This part insulates the coil from the end of one stator tooth in a 200 V servo motor and guides 48 turns of 0.8 mm wire wound under tension. From the shaft axis and the core's end face: the tooth is 6.6 mm wide and runs from 21.4 to 33.3 mm; a 1.5 mm locating hole lies at 35.2 mm. Slot films 0.2 mm thick stand 2.3 mm beyond the core and need holding. A heat pad, 4 × 8 × 3.5 mm, must be squeezed between end turns and core. At the rear, two 1 mm terminal pins with star-swaged feet stand 5.88 mm either side of the middle, 34.6 mm out, from 1.2 to 9.2 mm high; a circuit board rests at 7 mm, with a 1.8 mm locating hole 3.1 mm to one side at 34.6 mm. The bore around it is 75 mm at the front end and 76 mm at the rear. A rotor of 40 mm diameter turns inside it, and the next teeth stand 30° to either side. Wire to core needs 2.5 mm of creepage at up to 130 °C. One design serves both ends, 1.44 million a year.

Flame-retardant PBT with 30% glass stands the heat and the wire's pull, and injection moulding forms all the walls in one shot.

The bed is 3.1 mm high with corners rounded by about 0.8 mm, so the wire bends without a sharp edge. A 4 × 8 mm window goes through it; the 3.5 mm pad stands 0.4 mm proud and the end turns press it on the core.

An inner wall 5.5 mm high and an outer one 7 mm high keep the turns in place. Both overhang the slot films by 0.2 mm at a height of 2.3 mm, which traps the films and lengthens the path from wire to core to 2.5 mm. The outer wall is split by a 4 mm gap.

Two posts 5.2 mm high grip the terminal pins over 4 mm. The 7 mm wall carries the board, and a 1.6 mm peg enters its hole. Underneath, a 1.4 mm peg 2 mm long locates the part on the core. The tall walls have half a degree of draft.

The model, in build123d:

```python
"""Tooth insulator. Lies on the stack's end: a bed for the coil between an inner and a split outer wall. Both walls overhang the slot sheets' ends and locate them."""

from build123d import *

CORE_DRAFT = 1
LEAD, EDGE = 0.5, 0.3  # how far a terminal post runs into the wall beside it, and broken edge
MOULDED_PLAY = 0.2
BEARING_PRESS = 0.01
TOOTH_W = 6.6
SHOE_Y = 21.4
YOKE_Y = 33.3
PEG_Y, PEG_D, PEG_L = 35.2, 1.5, 2
FILM_T = 0.2
FILM_PROUD = 2.3
BED_R = 0.8
WINDOW_W = 4
WINDOW_L = 8
BED_H = FILM_PROUD + BED_R
INNER_WALL, OUTER_WALL = (10.4, 0.9, 5.5), (15.6, 1.2, 7)  # wide, thick, high
WALL_GAP, INSULATOR_R = 4, 36.8
WIRE_D = 0.8
WIRE_PLAY = 0.02
LAYER_STEP = 0.72
LAYERS = ((0, 14), (11.5, 12), (2, 10), (8.5, 9), (2, 4))  # first place from the yoke, and passes: 48 turns
TERMINAL = (1, 8)
TERMINAL_Y = 34.6
TERMINAL_POST, TERMINAL_SEAT = (3.5, 2.5, 5.2), 4  # wide, thick, high
BOARD_PEG, BOARD_PEG_X, PILLAR_W = (1.6, 2.4), -3.1, 2.3  # it enters the board before the pins do
BOND = 0.03
LOW = (Align.CENTER, Align.CENTER, Align.MIN)
WINDOW_Y = (SHOE_Y + YOKE_Y) / 2
WIRE_CLEAR = WIRE_D / 2 + WIRE_PLAY
HOOK_R = TERMINAL[0] / 2 + WIRE_CLEAR
TERMINAL_X = TOOTH_W / 2 + FILM_T + WIRE_CLEAR + (len(LAYERS) - 1) * LAYER_STEP - HOOK_R
TERMINALS = [Pos(way * TERMINAL_X, TERMINAL_Y, TERMINAL_POST[2] - TERMINAL_SEAT) for way in (1, -1)]  # the coil's start and end

(inner_w, inner_t, inner_h), (wall_w, wall_t, wall_h), (post_w, post_t, post_h) = INNER_WALL, OUTER_WALL, TERMINAL_POST
face, lean = YOKE_Y - FILM_T, CORE_DRAFT / 2
with BuildPart() as insulator:
    with Locations((0, WINDOW_Y)):
        Box(TOOTH_W, YOKE_Y - SHOE_Y + inner_t, BED_H, align=LOW)
    fillet(insulator.edges().filter_by(Axis.Y).group_by(Axis.Z)[-1], BED_R - BOND)
    with BuildSketch():
        Circle(INSULATOR_R)
        with Locations((0, YOKE_Y)):
            Rectangle(wall_w, YOKE_Y, align=(Align.CENTER, Align.MIN), mode=Mode.INTERSECT)
        with Locations((0, SHOE_Y - inner_t / 2)):
            Rectangle(inner_w, inner_t)
    extrude(amount=FILM_PROUD)
    with BuildSketch(Plane.XY.offset(FILM_PROUD)):
        with Locations((0, SHOE_Y + (FILM_T - inner_t) / 2)):
            Rectangle(inner_w, inner_t + FILM_T)
    extrude(amount=inner_h - FILM_PROUD, taper=lean)
    # From the middle gap outward: the wall, or on one side the pillar of the board's peg; then the post of a terminal pin
    for way, thick in ((1, wall_t), (-1, post_t)):
        with BuildSketch(Plane.XY.offset(FILM_PROUD)):
            with Locations((way * (WALL_GAP + PILLAR_W) / 2, face)):
                Rectangle(PILLAR_W, FILM_T + thick, align=(Align.CENTER, Align.MIN))
        extrude(amount=wall_h - FILM_PROUD, taper=lean)
        with BuildSketch(Plane.XY.offset(FILM_PROUD)):
            with Locations((way * (wall_w - post_w - LEAD) / 2, face)):
                Rectangle(post_w + LEAD, FILM_T + post_t, align=(Align.CENTER, Align.MIN))
        extrude(amount=post_h - FILM_PROUD, taper=lean)
    with Locations((BOARD_PEG_X, TERMINAL_Y, wall_h)):
        Cylinder(BOARD_PEG[0] / 2, BOARD_PEG[1], align=LOW)
    chamfer(insulator.edges().group_by(Axis.Z)[-1], EDGE)
    with Locations(*TERMINALS):
        Cylinder((TERMINAL[0] - BEARING_PRESS) / 2, TERMINAL_SEAT, align=LOW, mode=Mode.SUBTRACT)
    with Locations((0, WINDOW_Y)):
        Box(WINDOW_W, WINDOW_L, BED_H, align=LOW, mode=Mode.SUBTRACT)
    with Locations((0, PEG_Y, -PEG_L)):
        Cylinder((PEG_D - MOULDED_PLAY / 2) / 2, PEG_L, align=LOW)
    chamfer(insulator.edges().group_by(Axis.Z)[0], EDGE)

result = insulator.part
```
